Six cables of 5.4 mm and two hoses of 6 mm must leave a moving gantry sideways, through an opening in the fixed rail beside it. Design the arm that carries them.

Datum: the gantry foot's outer face x 0; y along the rail; z from the granite. The foot is 25 high and has M5 threads at y ±25, z 18.

The rail stands from x 30 to 80. Its opening is 54 high and 580 long, and the gantry moves 550 mm with its dampers crushed, evenly about the middle. Outside the rail, an 8 mm bracket plate bolts against the arm in the plane y −25, with M4 screws at x 96, z 20 and 40. It holds the cable loop beyond the slab's edge, at x 110. A hand may lean on it with 150 N at x 145.

The gantry floats by 10 µm, so keep well clear of the granite. 40 a year.

The opening leaves 580 − 550 = 30 mm for the arm, so it is 26 mm wide, with 2 mm each side, or 1.6 mm where the fillet of the boss begins, just inside the rail. It stands from z 10 to 50, 4 mm under the opening's roof.

The lines lie in an open duct, 22 × 22 mm inside with 2 mm walls. They fill about 40% of it. The rail covers part of the duct from above, so the plugs are threaded through one at a time, the largest first. Two pairs of 6 mm eyes in the walls take ties that pull the lines onto the floor. The ties pass round under the arm, and their heads must sit there, over the granite: the 2 mm beside the arm has room for a strap of about 1.2 mm, but a head would strike the rail when the dampers are crushed.

At the foot a flange 64 mm long takes the M5 screws. From there to x 26 the arm is cut down to z 28, so the lines can fan out. A boss at the far end, beyond the rail, reaches to y −25 for the bracket.

I mill it from 6061-T6, hard anodised. The hand's 150 N bends the root, 26 × 18 mm, by 150 × 135 / 1404 = 14 MPa, which is little.

The model, in FreeCAD:

```python
"""Cable arm. Flange on x = 0, against the gantry's foot; an open duct leads out through the rail's opening. Ties through its eyes pull the cables onto its floor."""

import FreeCAD as App
import Part
from FreeCAD import Vector

RIGHT = Vector(1, 0, 0)
BACK = Vector(0, 1, 0)
BOTH = (-1, 1)
PITCH = {3: 0.5, 4: 0.7, 5: 0.8, 6: 1, 8: 1.25, 10: 1.5, 12: 1.75}
CLEARANCE = {3: 3.4, 4: 4.5, 5: 5.5, 6: 6.6, 10: 11}
BRIDGE_L = 740
ARM_W = 26
ARM_WALL = 2
ARM_LOW_H = 10
ARM_FLOOR_H = 28
ARM_TOP_H = 50
ARM_DUCT_X = 396
ARM_END = 476
ARM_FLANGE_T, ARM_FLANGE_L, ARM_SCREW_Y, ARM_SCREW_H = 10, 64, 25, 18
ARM_BOSS_L, ARM_BOSS_T, ARM_R, DROP_SCREW_H = 20, 12, 8.5, (20, 40)
DUCT_H, ARM_TIE_X, TIE_EYE_D = (ARM_FLOOR_H + ARM_TOP_H) / 2, (ARM_DUCT_X + 12, ARM_END - ARM_BOSS_L - 12), 6


def block(xs, ys, zs):
    return Part.makeBox(xs[1] - xs[0], ys[1] - ys[0], zs[1] - zs[0], Vector(xs[0], ys[0], zs[0]))


def stepped(shape, mouths, way, *steps):
    """Cuts stepped holes along way, from (diameter, depth) of each step, the widest first."""
    for mouth in mouths:
        for d, depth in steps:
            shape = shape.cut(Part.makeCylinder(d / 2, depth, Vector(*mouth), way))
    return shape


def drilled(shape, mouths, way, d, depth):
    return stepped(shape, mouths, way, (d, depth))


def tapped(shape, mouths, way, size, depth):
    """The core hole goes three pitches past the thread."""
    return stepped(shape, mouths, way, (size, depth), (size - PITCH[size], depth + 3 * PITCH[size]))


end, duct = ARM_END - BRIDGE_L / 2, ARM_DUCT_X - BRIDGE_L / 2
height = (ARM_LOW_H, ARM_TOP_H)
arm = block((0, end), (-ARM_W / 2, ARM_W / 2), height)
arm = arm.fuse(block((0, ARM_FLANGE_T), (-ARM_FLANGE_L / 2, ARM_FLANGE_L / 2), height))
arm = arm.fuse(block((end - ARM_BOSS_L, end), (-ARM_W / 2 - ARM_BOSS_T, -ARM_W / 2), height))
arm = arm.removeSplitter()
corners = [
    e for e in arm.Edges
    if e.BoundBox.ZLength > 1
    and 0.1 < e.CenterOfMass.x < end - 1
    and abs(abs(e.CenterOfMass.y) - ARM_W / 2) < 0.1
]
arm = arm.makeFillet(ARM_R, corners)

arm = arm.cut(block((0, duct), (-ARM_FLANGE_L, ARM_FLANGE_L), (ARM_FLOOR_H, ARM_TOP_H)))
arm = arm.cut(block((0, end), (ARM_WALL - ARM_W / 2, ARM_W / 2 - ARM_WALL), (ARM_FLOOR_H, ARM_TOP_H)))
arm = drilled(arm, [(x - BRIDGE_L / 2, -ARM_W / 2, DUCT_H) for x in ARM_TIE_X], BACK, TIE_EYE_D, ARM_W)
arm = drilled(arm, [(0, j * ARM_SCREW_Y, ARM_SCREW_H) for j in BOTH], RIGHT, CLEARANCE[5], ARM_FLANGE_T)
arm = tapped(arm, [(end - ARM_BOSS_L / 2, -ARM_W / 2 - ARM_BOSS_T, h) for h in DROP_SCREW_H], BACK, 4, 8.5)

result = arm.removeSplitter()
Part.show(result)
```
